Between a microscope's fine and coarse focus sits a friction clutch. It needs a shaft that carries the clutch and passes its motion on to a gear wheel.

Datum: x in mm from the middle between two cheeks, whose inner faces are at ±23.
- It turns on a fixed 5 mm axle.
- It drives a wheel of 100 teeth, module 0.5, 5 to 1. That wheel is 30 mm away, at x = 8 to 12.
- The clutch wheel, bore 8, turns on it at x = 2 to 6. A shim of 8 x 11 x 0.5 lies against the wheel's right side and needs a firm backing.
- From the left, a wave washer presses the wheel with 15 N. A set collar, bore 8, at x = -6.7 to 1.3, backs the washer and is locked by a set screw.
- The clutch slips at 24 N mm.
- Slow turning by hand, greased. 2,000 a year.

The clutch limits the torque to 24 N mm, so the teeth see only 24 / 5 = 4.8 N. Over 4 mm of face that is 4.8 / (4 x 0.5 x 0.32), about 7.5 MPa. Strength decides nothing here, and I choose free-cutting steel 11SMnPb30, which turns, reams and hobs easily and is then blackened.

Shaft and pinion are one piece. Twenty teeth give the 5 to 1. They run from x = 6.5 to 13 and cover the mating wheel with at least 1 mm to spare on each side. Their left end face backs the clutch shim, so no separate shoulder is needed.

The rest is a plain 7.97 mm journal on which the clutch wheel turns and the collar is locked. The tooth roots lie at 8.75 mm, above the journal, so the hob runs out without cutting into it.

The piece is 45.6 mm long and has 0.2 mm of play at each cheek, which places it without further collars. Its bore is reamed to 5.03 mm for the axle.

CAD program (FreeCAD, mm):

```python
"""Idler pinion. Z is the brief's x, from the middle between the cheeks."""

import math

import FreeCAD as App
import Part
from FreeCAD import Vector

MODULE = 0.5
PINION = 20
BACKLASH = 0.02
TOOTH = math.pi * MODULE
CHEEK_X = 23
JOURNAL = 7.97
IDLER_TEETH = (6.5, 13)


def teeth(count, z0, z1):
    """Involute teeth of 20 degrees, the first on +X."""
    pitch_r = MODULE * count / 2
    base = pitch_r * math.cos(math.radians(20))
    root = pitch_r - 1.25 * MODULE
    tip = pitch_r + MODULE

    def involute(r):
        a = math.acos(min(base / r, 1))
        return math.tan(a) - a

    def point(r, k, side):
        half = (TOOTH / 2 - BACKLASH) / 2 / pitch_r + involute(pitch_r) - involute(r)
        if r == root:
            half += 0.1 / r
        a = 2 * math.pi * k / count + side * half
        return Vector(r * math.cos(a), r * math.sin(a), z0)

    edges = []
    for k in range(count):
        edges += [
            Part.Arc(*[point(r, k, -1) for r in (root, pitch_r, tip)]).toShape(),
            Part.LineSegment(point(tip, k, -1), point(tip, k, 1)).toShape(),
            Part.Arc(*[point(r, k, 1) for r in (tip, pitch_r, root)]).toShape(),
            Part.LineSegment(point(root, k, 1), point(root, k + 1, -1)).toShape(),
        ]
    return Part.Face(Part.Wire(edges)).extrude(Vector(0, 0, z1 - z0))


length = 2 * (CHEEK_X - 0.2)
pinion = Part.makeCylinder(JOURNAL / 2, length, Vector(0, 0, -length / 2))
pinion = pinion.fuse(teeth(PINION, *IDLER_TEETH))
pinion = pinion.cut(Part.makeCylinder(5.03 / 2, length + 2, Vector(0, 0, -length / 2 - 1)))

result = pinion.removeSplitter()
Part.show(result)
```
